Each corner of a ducted quadcopter needs an arm to carry one motor and the duct round it, 12,000 a year in left and right positions. Measured from the motor axis with x outboard along the arm, the motor takes M2 screws on a 9 or 12 mm circle at 45° and its shaft end needs a 4.8 mm hole; the duct, 78.4 mm inside, is held from below by 2.2 mm screws on a 76 mm circle at 0°, 169° and 191°, and is centred by the arm's edges. Two M3 screws at (-53.6, 0.6) and (-62.1, 8.7) also locate the root, which is clamped between flat plates up to 49 mm from the motor and meets its opposite number on the craft's centreline, 63.3 mm away crosswise; the arm lies 29° from crosswise. Thrust is 4 N, and a crash should be survived with 50 N upward on the duct's rim, 44 mm beyond the motor. Carbon-fibre sheet cannot be bought.

A flat outline with plain through-holes can be turned over, so one routed part serves all four corners. It is glass-epoxy laminate, 3 mm thick.

At the clamp's edge the arm is about 10.9 mm wide. Thrust gives 4 × 49 / (10.9 × 3² / 6) = 12 MPa, which is easy. The crash is worst 33 mm inboard of the motor, where the width is 8.8 mm: 50 × 77 / 13.2 = 292 MPa. Phenolic laminate bears about 120, so an arm of it would break near 21 N; at 5 mm it would just pass, but two thirds heavier and with longer screws. Glass-epoxy laminate bears about 340 MPa: it passes at 3 mm, up to about 58 N, and is about a third heavier than phenolic of that thickness. It also dulls the router's cutters sooner.

The arm swells to 16.4 mm round the motor holes, where the two patterns run into each other. Inboard, two ears 20.4 mm across carry the duct's paired screws; the tip carries the third. Ears and tip also give the duct edges to centre on. The root ends in a straight face on the centreline, so opposite arms butt and keep each other from turning. Its screw holes are a close 3.1 mm for the same purpose.

CAD program (CadQuery, mm):

```python
"""Arm. One outline serves all four corners: two of the arms lie face down."""

import math
import cadquery as cq

DIAGONAL, DIAGONAL_ANGLE, ARM_ANGLE = 163, 39, 29
MOTOR_X = DIAGONAL / 2 * math.cos(math.radians(DIAGONAL_ANGLE))
MOTOR_Y = DIAGONAL / 2 * math.sin(math.radians(DIAGONAL_ANGLE))
MOTOR_CIRCLES = (9, 12)  # M2 patterns of 11xx to 15xx brushless motors
MOTOR_RELIEF = 4.8  # clears the shaft end and its clip
ARM_T = 3  # glass-epoxy laminate; phenolic this thick would break in a crash
M2_CLEAR = 2.2
M3_CLOSE = 3.1  # the arm screws stand in these holes as the arms' dowels
DUCT_SCREW_CLEAR = 2.4
ROOT_SCREWS = [(4.8, 28.8), (16.2, 25.8)]
BOSS_CIRCLE = 76
BOSS_SPREAD = 11
BOSS_ANGLES = (0, 180 - BOSS_SPREAD, 180 + BOSS_SPREAD)
BOSSES = [(BOSS_CIRCLE / 2 * math.cos(math.radians(a)), BOSS_CIRCLE / 2 * math.sin(math.radians(a))) for a in BOSS_ANGLES]
ROOT_FRONT, ROOT_BACK = 33.5, 24
ROOT_HEEL = [(14.5, 19.6, 4), (10.5, ROOT_BACK, 2)]
ARM_ROOT = [*ROOT_HEEL, (0, ROOT_BACK, 0.5), (0, ROOT_FRONT, 0.5), (11, ROOT_FRONT, 6), (15.5, 31.8, 5)]  # left and right roots butt, and keep each other from turning
ARM_SIDE = [(-42, 5.5, 3), (-39.1, 10.2, 2.9), (-34.3, 10.2, 2.9), (-34.3, 4.4, 1.5), (-13.5, 4.1, 10), (0, 10.6, 20), (13.5, 3.5, 10), (41, 3, 2.8)]


def profile(corners):
    """A closed outline from its corners, each with its radius."""
    shape = cq.Workplane("XY")
    for i, (x, y, radius) in enumerate(corners):
        corner = cq.Vector(x, y)
        back = (cq.Vector(*corners[i - 1][:2]) - corner).normalized()
        ahead = (cq.Vector(*corners[(i + 1) % len(corners)][:2]) - corner).normalized()
        half = back.getAngle(ahead) / 2
        start = corner + back * (radius / math.tan(half))
        middle = corner + (back + ahead).normalized() * (radius / math.sin(half) - radius)
        end = corner + ahead * (radius / math.tan(half))
        shape = shape.lineTo(start.x, start.y) if i else shape.moveTo(start.x, start.y)
        shape = shape.threePointArc((middle.x, middle.y), (end.x, end.y))
    return shape.close()


def on_arm(x, y, *radius):
    """A place of the frame in the coordinates of the front right arm."""
    dx, dy = x - MOTOR_X, y - MOTOR_Y
    c, s = math.cos(math.radians(ARM_ANGLE)), math.sin(math.radians(ARM_ANGLE))
    return (dx * c + dy * s, dy * c - dx * s, *radius)


ARM_OUTLINE = [*ARM_SIDE, *[(u, -v, r) for u, v, r in ARM_SIDE[::-1]], *[on_arm(*corner) for corner in ARM_ROOT]]

arm = profile(ARM_OUTLINE).extrude(ARM_T)
for circle in MOTOR_CIRCLES:  # the holes of the two patterns run into each other
    arm = arm.polarArray(circle / 2, 45, 360, 4).circle(M2_CLEAR / 2).cutBlind(ARM_T)

result = (
    arm.pushPoints([(0, 0)])
    .circle(MOTOR_RELIEF / 2)
    .cutBlind(ARM_T)
    .pushPoints(BOSSES)
    .circle(DUCT_SCREW_CLEAR / 2)
    .cutBlind(ARM_T)
    .pushPoints([on_arm(*screw) for screw in ROOT_SCREWS])
    .circle(M3_CLOSE / 2)
    .cutBlind(ARM_T)
)
```
